An 18 kg battery, 124 mm along the robot (x), 256 mm across it (y) and 202 mm high, slides into a mine robot from the side and needs a tray that stops it from moving along x, even in a buffer stop that pushes it with 490 N. The tray stands on four 20 mm posts tapped M6 at (±35, ±146) from its centre, and carries a rubber mat of 114 × 246 mm, 4 mm thick; two hold-downs, 110 mm wide, share the posts and their screws. It enters through an opening 135 mm wide in x, and the body's frames leave 161 mm to each side in y. Sixty are needed a year.

The pack must slide freely in y and be caught in x, so the tray is a shallow channel that is open at both ends. Laser-cut 2 mm S235 with two bends does it.

The lips stand 129 mm apart inside, 2.5 mm clear of the pack at each side, and 133 mm outside, to pass the 135 mm opening. They are 32 mm high. If the pack bears near a lip's top, 490 N × 30 mm on a section 256 mm long gives 14 700/171 = 86 MPa, well under the steel's 235.

Two ears, 110 mm wide, run out to y = ±158 and lie on the posts under the hold-downs' feet, so four screws fix everything. Two slots of 96 × 76 mm lighten the floor. Powder coat protects it.

The model, in CadQuery:

```python
"""Battery tray."""

import cadquery as cq


def grid(x, y, at=(0, 0)):
    """Four points, x and y to each side of a centre."""
    return [(at[0] + i * x, at[1] + j * y) for i in (-1, 1) for j in (-1, 1)]


CLEAR = {3: 3.4, 4: 4.5, 5: 5.5, 6: 6.6, 8: 9, 10: 11, 12: 13.5, 16: 17.5}
BATTERY = (124, 256, 202)
BATTERY_FEET = grid(35, 146)
STRAP_W = 110
STRAP_T = 2


def make_battery_tray():
    """Its lips keep the pack from sliding along the robot"""
    half, lip = BATTERY[0] / 2 + 2 * STRAP_T + 0.5, 32
    inside = (
        cq.Workplane("XY", origin=(0, 0, STRAP_T))
        .box(2 * (half - STRAP_T), BATTERY[1], lip - STRAP_T, centered=(True, True, False))
        .edges("|Y and <Z")
        .fillet(STRAP_T)
    )
    channel = (
        cq.Workplane("XY")
        .box(2 * half, BATTERY[1], lip, centered=(True, True, False))
        .edges("|Y and <Z")
        .fillet(2 * STRAP_T)
        .cut(inside)
    )
    return (
        cq.Workplane("XY")
        .box(STRAP_W, 2 * BATTERY_FEET[-1][1] + 24, STRAP_T, centered=(True, True, False))
        .edges("|Z")
        .fillet(4)
        .union(channel)
        .copyWorkplane(cq.Workplane("XY"))
        .pushPoints([(0, -58), (0, 58)])
        .slot2D(96, 76, 90)
        .cutBlind(STRAP_T)
        .copyWorkplane(cq.Workplane("XY"))
        .pushPoints(BATTERY_FEET)
        .circle(CLEAR[6] / 2)
        .cutBlind(STRAP_T)
    )


result = make_battery_tray()
```
